- Leads oil from a flow regulator's line back to a valve block, inside the base of a band saw.
- Datum: the mouth of the fitting on the valve block, which faces forward.
- The other fitting's mouth is 120.4 mm to the right, 269 mm forward and 197.4 mm up. It faces backward.
- Both are 24° cone fittings for 8 mm pipe (8L, ISO 8434-1). The pipe goes 7 mm into each.
- Each coupling nut is 15 mm long and must slide back along the pipe during fitting.
- In the way: valve coils end 40 mm forward of the datum, and a motor lying crosswise begins 72 mm forward and reaches 143 mm up.
- The valve block can be pushed back 16 mm to let the pipe in.
- Pressure: design for 22 bar. Mineral oil.
- 200 a year.

Both ends are parallel, so two 90° bends in one plane join them. The pipe goes forward, crosses over to the right and upward, and goes forward again above the motor.

The crossing lies 52 mm forward of the datum. There the pipe passes 8 mm in front of the coils and 16 mm behind the motor.

The bends have a radius of 28 mm on the centre line. That leaves 52 - 28 = 24 mm of straight pipe outside the first fitting, enough for the 15 mm nut to slide back. The far end has far more.

The tube is 8 x 1 mm steel. At 22 bar its wall sees 2.2 x 6 / 2 = 6.6 N/mm². It is sawn to about 490 mm, bent on a standard bender and zinc plated. The ends stay plain, because the nuts grip with cutting rings.

The model, in build123d:

```python
"""Feed return pipe. The origin is the datum; Z points forward, X down and Y to the right."""

from build123d import *

RIGHT = (1, 0, 0)
BACK = (0, 1, 0)
UP = (0, 0, 1)
CUT = Mode.SUBTRACT
RUN = 0.05
WALL = 6
FOOT_T = 10
FLOOR_Z = FOOT_T + WALL
DECK_Z = 435
DECK_T = 12
SEAT_Z = 395
SEAT_T = 20
OIL_RISER = (1122, 524)
FEED_RISERS = {"to regulator": (280, 80), "from regulator": (320, 80)}  # where the regulator's two lines pass through the deck above
UNION_L = 38
UNION_DROP = 30
PIPE_D = 8
PIPE_WALL = 1
PIPE_BEND = 28
PIPE_STOP = 7
ADAPTER_L = 16
ELBOW_L = 24
FEED_PIPE_Y, LIFT_PIPE_Z = 321, 500  # where the feed valve's pipes rise, and the top of the lift's
COLUMN_X = 1215
LIFT_Y = 615
LIFT_FOOT_W = 150
LIFT_HEAD_T = 35
HOLDING_INLET = (-18, -35, 15)
PACK_X = 290
PACK_Y = 329
TANK_H = 156
LID_T = 8
GASKET_T = 1.6
LID_Z = TANK_H + GASKET_T + LID_T
PACK_MOTOR_AT = (-80, -105)
MANIFOLD_AT = (-110, 100)
MANIFOLD = (160, 80, 70)
OIL_PUMP_AXIS = 80
OIL_PUMP_HALF = 45
SUCTION_X = 165
OIL_OUTLET = (SUCTION_X, OIL_PUMP_HALF, OIL_PUMP_AXIS)
VALVE_X = (-30, 30)
JACK = Pos(COLUMN_X, LIFT_Y, SEAT_Z)
HOLDING = JACK * Pos(-LIFT_FOOT_W / 2, 0, LIFT_HEAD_T / 2)
PACK = Pos(PACK_X, PACK_Y, FLOOR_Z)
OIL_PUMP = PACK * Pos(*PACK_MOTOR_AT, LID_Z)
VALVE_BLOCK = PACK * Pos(*MANIFOLD_AT, LID_Z)


def point(frame, *p):
    return tuple(round(v, 6) for v in (frame * Pos(*p)).position)


def along_x(x, y=0, z=0):
    """The place of a turned piece whose axis lies along X."""
    return Plane((x, y, z), x_dir=BACK, z_dir=RIGHT).location


def facing(at, way):
    return Plane(at, z_dir=way).location


NG6 = {"P": (10.4, 1.25), "T": (-10.4, 1.25), "A": (0, -7.55), "B": (0, 9.95)}  # ISO 4401-03, about the middle of the valve
GALLERY_Z = 35
MANIFOLD_PORTS = {name: (VALVE_X[valve] + NG6[letter][0], NG6[letter][1], z, side) for name, valve, letter, z, side in (
    ("lift", 0, "B", 54, 1), ("clamp", 1, "B", 54, 1), ("unclamp", 1, "A", 28, 1),
    ("to regulator", 0, "T", 14, -1), ("from regulator", 1, "T", 14, -1), ("pump", 1, "P", GALLERY_Z, -1), ("plug", 0, "P", GALLERY_Z, -1))}
OIL_PORT_FACES = {name: VALVE_BLOCK * facing((x, side * MANIFOLD[1] / 2, z), (0, side, 0)) for name, (x, _, z, side) in MANIFOLD_PORTS.items()}
ADAPTERS = {name: place for name, place in OIL_PORT_FACES.items() if name != "plug"} | {"pump outlet": OIL_PUMP * facing(OIL_OUTLET, BACK), "holding valve": HOLDING * Pos(*HOLDING_INLET)}
UNIONS = {"lift": Pos(*OIL_RISER, SEAT_Z - SEAT_T) * Rot(0, 0, 180)} | {name: Pos(*at, DECK_Z - DECK_T) * Rot(0, 0, 90) for name, at in FEED_RISERS.items()}
ADAPTER_ENDS = {name: place * Pos(0, 0, ADAPTER_L) for name, place in ADAPTERS.items()}
UNION_TOPS = {name: place * Pos(0, 0, UNION_L) for name, place in UNIONS.items()}
UNION_TAILS = {name: place * along_x(ELBOW_L, 0, -UNION_DROP) for name, place in UNIONS.items()}
PIPES = {
    "Pump pipe": (ADAPTER_ENDS["pump"], ADAPTER_ENDS["pump outlet"], BACK, PACK_Y),
    "Feed pipe": (ADAPTER_ENDS["to regulator"], UNION_TAILS["to regulator"], BACK, FEED_PIPE_Y),
    "Feed return pipe": (ADAPTER_ENDS["from regulator"], UNION_TAILS["from regulator"], BACK, FEED_PIPE_Y),
    "Lift pipe": (UNION_TOPS["lift"], ADAPTER_ENDS["holding valve"], UP, LIFT_PIPE_Z),
}


def pipe_corners(name):
    """A pipe's centre line without its bends, from stop to stop, seen from the mouth of its first fitting."""
    start, end, way, level = PIPES[name]
    ends = [Vector(point(place, 0, 0, -PIPE_STOP)) for place in (start, end)]
    knees = [p + Vector(way) * (level - p.dot(Vector(way))) for p in ends]
    return [Vector(point(start.inverse(), *p)) for p in (ends[0], *knees, ends[1])]


name = "Feed return pipe"

start, *knees, end = pipe_corners(name)
out, across, on = ((b - a).normalized() * PIPE_BEND for a, b in zip((start, *knees), (*knees, end)))
with BuildPart() as piece:
    with BuildLine() as path:
        Line(start, knees[0] - out)
        TangentArc(knees[0] - out, knees[0] + across, tangent=out)
        if (knees[1] - knees[0]).length > 2 * PIPE_BEND + RUN:
            Line(knees[0] + across, knees[1] - across)
        TangentArc(knees[1] - across, knees[1] + on, tangent=across)
        Line(knees[1] + on, end)
    with BuildSketch(Plane.XY.offset(-PIPE_STOP)):
        Circle(PIPE_D / 2)
        Circle(PIPE_D / 2 - PIPE_WALL, mode=CUT)
    sweep(path=path.wire())

result = piece.part
```
